- Takes torque from a bevel pair inside a crawler's hull out to a gear train in its flank.
- Datum: the bevel pair's apex, measured outward.
- Bearings already in place: 8 x 16 x 5 at -21.3 to -16.3 mm, 12 x 24 x 6 at 25 to 31 mm.
- The mitre gear, with a 10 mm hexagon bore, sits at 12 to 19 mm. It is held in mesh by hand while the shaft enters from outside, so nothing can be pressed.
- Gear pocket from 31 to 39 mm, 20.6 mm in radius, closed by a plate. Neighbours: module 1.25, 30 teeth, 20 degrees, at 37.5 mm centres, same speed.
- A 0.4 mm thrust pad goes on the outer end.
- 11 N m peak. The mitre gear pushes sideways with about 880 N, the spur gear with 620 N.
- Dry, greased room. Quantity: 240 yearly.

The order of assembly decides this shaft: it must pass two fitted bearings and a loose gear by hand. So journals and hexagon step down from the outside in, and the journals are 11.97 and 7.97 mm, a slip fit held by retaining compound.

Torque does not rely on the adhesive. The mitre gear drives a hexagon 9.94 mm across flats, with about 60 MPa of torsion at 11 N m. The gear bears on the step behind the hexagon, and a clip in a 7 mm groove keeps it there.

That groove carries no torque but it is the weakest section. The far bearing's reaction, up to 370 N at 30 mm, bends it to about 330 MPa before any notch effect, so it is the place to watch in a life test.

The 30-tooth spur gear is cut on the shaft itself, 7 mm wide. I use 42CrMo4, turn both journals in one holding, then mill the hexagon, hob the gear and induction harden its teeth.

The part in CadQuery (millimetres):

```python
"""Cross shaft."""

from math import acos, cos, degrees, pi, radians, sin, sqrt, tan
import cadquery as cq

GEAR_M, GEAR_Z = 1.25, 30
WALL = 31
GEAR_FACE = (31.5, 38.5)
MITRE_BACK = 19
HEXAGON = 10


def polar(r, angle):
    return r * cos(radians(angle)), r * sin(radians(angle))


def spur(module, teeth, z, backlash=0.08, shift=0, addendum=1):
    """The outline of a 20 degree involute gear at height z, with a tooth on +x."""
    pitch_r = module * teeth / 2
    base, root, tip = pitch_r * cos(radians(20)), pitch_r + (shift - 1.25) * module, pitch_r + (shift + addendum) * module
    thick = module * (pi / 2 + 2 * shift * tan(radians(20))) - backlash
    involute = lambda r: tan(acos(base / r)) - acos(base / r)
    half = lambda r: degrees(thick / 2 / pitch_r + involute(pitch_r) - involute(max(r, base)))
    foot = max(base, root)

    def at(r, way, k):
        return polar(r, k * 360 / teeth + way * half(r))

    gear = cq.Workplane("XY", origin=(0, 0, z)).moveTo(*at(root, -1, 0))
    for k in range(teeth):
        if foot > root:
            gear = gear.lineTo(*at(foot, -1, k))
        gear = (
            gear.threePointArc(at((foot + tip) / 2, -1, k), at(tip, -1, k))
            .threePointArc(at(tip, 0, k), at(tip, 1, k))
            .threePointArc(at((foot + tip) / 2, 1, k), at(foot, 1, k))
        )
        if foot > root:
            gear = gear.lineTo(*at(root, 1, k))
        gear = gear.threePointArc(at(root, 0, k + 0.5), at(root, -1, k + 1))
    return gear.close()


def bonded(d):
    """The radius of a shaft that slides by hand into a bearing of that bore, where a medium-strength anaerobic retaining compound holds it."""
    return d / 2 - 0.015


FAR_BEARING = -21.3

shaft = (
    cq.Workplane("XZ")
    .polyline([(0, FAR_BEARING), (3.5, FAR_BEARING), (bonded(8), FAR_BEARING + 0.5), (bonded(8), 10.95), (3.5, 10.95), (3.5, 11.95),
               (4.9, 11.95), (bonded(12), 13.05), (bonded(12), WALL), (7.5, WALL), (7.5, GEAR_FACE[1]), (0, GEAR_FACE[1])])
    .close()
    .revolve(360, (0, 0, 0), (0, 1, 0))
)
gear = spur(GEAR_M, GEAR_Z, GEAR_FACE[0]).extrude(GEAR_FACE[1] - GEAR_FACE[0])
flats = (
    cq.Workplane("XY", origin=(0, 0, 11.95))
    .rect(60, 60)
    .polygon(6, 2 * (HEXAGON - 0.06) / sqrt(3))
    .extrude(MITRE_BACK - 11.95)
)

result = shaft.union(gear).cut(flats)
```
